This pinion steers a truck's drive unit. It sits on the downward shaft of a geared motor and turns a large gear back and forth, up to 90° either way from straight ahead, many times an hour.

Mating parts:
- Large gear: spur, module 2.5, 123 teeth, 20° pressure angle, 20 mm wide, tempered to 30 HRC. Centre distance 178.75 mm.
- Shaft: 20 mm, with a 6 mm key, 23.5 mm long below a 27 mm shoulder. An M8 thread in its end takes a screw with a 24 mm washer.
- The large gear's upper face lies 2 mm below the shoulder.
- A gearbox casing comes within 28.25 mm of the pinion's axis, near its lower end.

Peak torque on the large gear is 460 N m, so the pinion passes 75 N m. Lubrication is light grease. Yearly need: 150.

The centre distance leaves 20 teeth: 2 × 178.75 / 2.5 − 123. The tips are then 55 mm across and pass the casing with 0.75 mm to spare.

From lock to lock the pinion makes 3.1 turns: 180 / 360 × 123 / 20. Each tooth thus works up to about three times as often as one on the large gear, and carries 3.0 kN at the peak. Over the gear's 20 mm, with a form factor of 0.32, the root sees about 187 MPa. 42CrMo4, hardened after hobbing, takes this and the wear.

The pinion is 24 mm wide, so it overlaps the gear by 2 mm at each face. It is also 0.5 mm longer than the shaft, which lets the screw's washer clamp it against the shoulder.

The keyway is broached before hardening and leaves 9 mm of steel under the teeth. The bore is ground last, to correct what hardening has moved.

The part in build123d (millimetres):

```python
"""Pinion."""

import math
from build123d import *

SIDES = (1, -1)  # the two flanks of a tooth
MODULE = 2.5
PINION_TEETH = 20
BACKLASH = 0.15
PINION_W = 24
PINION_BORE = 20
KEYWAY = (6, 2.8)  # DIN 6885
CUT = Mode.SUBTRACT


def sin(a):
    return math.sin(math.radians(a))


def cos(a):
    return math.cos(math.radians(a))


def outline(points):
    """A face through (x, y) or (x, y, corner radius)."""
    area = sum(a[0] * b[1] - b[0] * a[1] for a, b in zip(points, [*points[1:], points[0]]))
    with BuildSketch() as face:
        Polygon(*[p[:2] for p in (points if area > 0 else points[::-1])], align=None)
        for x, y, r in (p for p in points if len(p) == 3):
            fillet(face.vertices().sort_by_distance((x, y, 0))[0], r)
    return face.sketch


def block(x, y, z, mode=Mode.ADD, r=0):
    """A box between the limits, with upright edges of radius r."""
    corners = [(x[0], y[0]), (x[1], y[0]), (x[1], y[1]), (x[0], y[1])]
    extrude(Pos(0, 0, z[0]) * outline([(*c, r) if r else c for c in corners]), z[1] - z[0], dir=(0, 0, 1), mode=mode)


def rods(d, points, low, high, mode=Mode.ADD):
    add([Solid.make_cylinder(d / 2, high - low, Plane((x, y, low))) for x, y in points], mode=mode)


def spur(teeth):
    """An involute outline, 20 degrees, with a tooth on +x."""
    pitch = MODULE * teeth / 2
    base, root, tip = pitch * cos(20), pitch - 1.25 * MODULE, pitch + MODULE
    involute = lambda r: math.degrees(math.tan(math.acos(min(base / r, 1))) - math.acos(min(base / r, 1)))
    half = lambda r: 90 / teeth - math.degrees(BACKLASH / 4 / pitch) + involute(pitch) - involute(r)
    start = max(base, root)
    spot = lambda k, r, way: (r * cos(360 * k / teeth + way * half(r)), r * sin(360 * k / teeth + way * half(r)))
    edges = []
    for k in range(teeth):
        for way in SIDES:
            edges.append(Edge.make_three_point_arc(*(spot(k, r, way) for r in (start, pitch, tip))))
            if start > root:
                edges.append(Edge.make_line(spot(k, root, way), spot(k, start, way)))
        edges += [Edge.make_line(spot(k, tip, -1), spot(k, tip, 1)), Edge.make_line(spot(k, root, 1), spot(k + 1, root, -1))]
    return Face(Wire(edges))


with BuildPart() as pinion:
    extrude(spur(PINION_TEETH), PINION_W, dir=(0, 0, 1))
    rods(PINION_BORE, [(0, 0)], 0, PINION_W, CUT)
    block((0, PINION_BORE / 2 + KEYWAY[1]), (-KEYWAY[0] / 2, KEYWAY[0] / 2), (0, PINION_W), CUT)

result = pinion.part
```
